- Job: turn a leg plate round a circle of 15 mm radius from a shaft, in a small walking toy.
- Datum: shaft axis at the wall's outer face, measured outward.
- Shaft: 2 mm steel, ending at 6.5, with a flat over that length, 0.6 mm from the axis and facing the pin. Some shafts are knurled; others are plain here.
- Pin: 2 mm steel, 12 long, knurled, 15 mm from the shaft axis. At least 6.1 mm of it must stand out beyond the crank.
- The leg plate's inner face is at 11.5. Leave 0.3 mm of play to wall and plate.
- A foot pad passes close by: stay within 18 mm of the pin axis.
- Load: up to 18 N mm in each lift, 24 at stall.
- The same piece must fit left and right, front and rear.
- 300,000 a year, fitted at home.

With 300,000 a year and one shape for every place, this is a moulding. PP stretches over the steel without cracking. Two side slides form the sockets, which open in opposite directions.

The piece is 10.9 mm wide, which leaves the 0.3 mm on both sides. Hub and pin boss are 5 mm across, joined by a 4.4 mm round arm. At stall the arm sees 24 / 8.4 mm³ = 3 MPa in bending. The hub is 9.7 mm long, 1.2 short of the full width, so only the pin boss can rub on the leg plate.

The shaft socket is 6.2 mm deep with a flat that sets the angle. It is 1.9 ±0.05 mm, tighter than the pin's 1.95, because it must also hold on plain rod. The pin socket is 5.4 mm deep and leaves 6.6 mm of pin standing out.

The arm's end reaches 17.6 mm from the pin and clears the pad. Its ends have 1 mm radii.

The part in CadQuery (millimetres):

```python
"""Crank. The shaft enters along +x at the origin; the pin lies THROW along +y and leaves toward +x.

The origin is on the hub's face, END_PLAY outside the wall's outer face.
"""

import cadquery as cq

PLY = 2.5
INSIDE = 32  # between the side plates
BODY_HALF = INSIDE / 2 + PLY
PRESS_BORE = 1.95  # on a knurl
GRIP_BORE = 1.9
SHAFT_LENGTH = 50
FLAT_AT = 0.6
END_PLAY = 0.3
THROW = 15
SOCKET_D, HUB_LENGTH, PIN_BOSS_LENGTH = 5, 9.7, 6.4
ARM_D, ARM_AT, ARM_OVERHANG = 4.4, 7, 2.6
PIN_SOCKET = 5.4
LEAD_IN, EDGE_R = 0.3, 0.3
CRANK_END_R, CRANK_BLEND = 1, 1
LEG_GAP = 60  # between the leg plates
CRANK_X = BODY_HALF + END_PLAY
CRANK_WIDTH = LEG_GAP / 2 - END_PLAY - CRANK_X
SHAFT_SOCKET = SHAFT_LENGTH / 2 - CRANK_X


def flatted(diameter, flat):
    """A circle with a flat on its +y side."""
    return (
        cq.Sketch()
        .circle(diameter / 2)
        .push([(0, flat + diameter / 2)])
        .rect(diameter, diameter, mode="s")
        .reset()
    )


hub_mouth = cq.Plane.named("YZ")
pin_mouth = cq.Plane(origin=(CRANK_WIDTH, THROW, 0), xDir=(0, 1, 0), normal=(-1, 0, 0))
keyed = flatted(GRIP_BORE, FLAT_AT)

arm = (
    cq.Workplane("XZ", origin=(ARM_AT, THROW + ARM_OVERHANG, 0))
    .circle(ARM_D / 2)
    .extrude(THROW + 2 * ARM_OVERHANG)
    .edges("%CIRCLE")
    .fillet(CRANK_END_R)
)
hub = (
    cq.Workplane(hub_mouth)
    .circle(SOCKET_D / 2)
    .extrude(HUB_LENGTH)
    .faces(">X").edges().fillet(CRANK_END_R)
    .faces("<X").edges().fillet(EDGE_R)
)
pin_boss = (
    cq.Workplane(pin_mouth)
    .circle(SOCKET_D / 2)
    .extrude(PIN_BOSS_LENGTH)
    .faces("<X").edges().fillet(CRANK_END_R)
    .faces(">X").edges().fillet(EDGE_R)
)
crank = (
    hub.union(pin_boss)
    .union(arm)
    .edges()
    .filter(lambda e: e.geomType() == "BSPLINE" and 0 < e.Center().y < THROW)
    .fillet(CRANK_BLEND)
)

shaft_socket = (
    cq.Workplane(hub_mouth)
    .placeSketch(keyed.moved(cq.Location((0, 0, 0), (0, 0, 1), -90)))
    .extrude(SHAFT_SOCKET)
)
pin_socket = cq.Workplane(pin_mouth).circle(PRESS_BORE / 2).extrude(PIN_SOCKET)
crank = crank.cut(shaft_socket).cut(pin_socket)
for mouth in (hub_mouth, pin_mouth):
    crank = crank.cut(
        cq.Workplane(
            obj=cq.Solid.makeCone(
                PRESS_BORE / 2 + LEAD_IN,
                FLAT_AT - 0.1,
                PRESS_BORE / 2 + LEAD_IN - FLAT_AT + 0.1,
                mouth.origin,
                mouth.zDir,
            )
        )
    )

result = crank
```
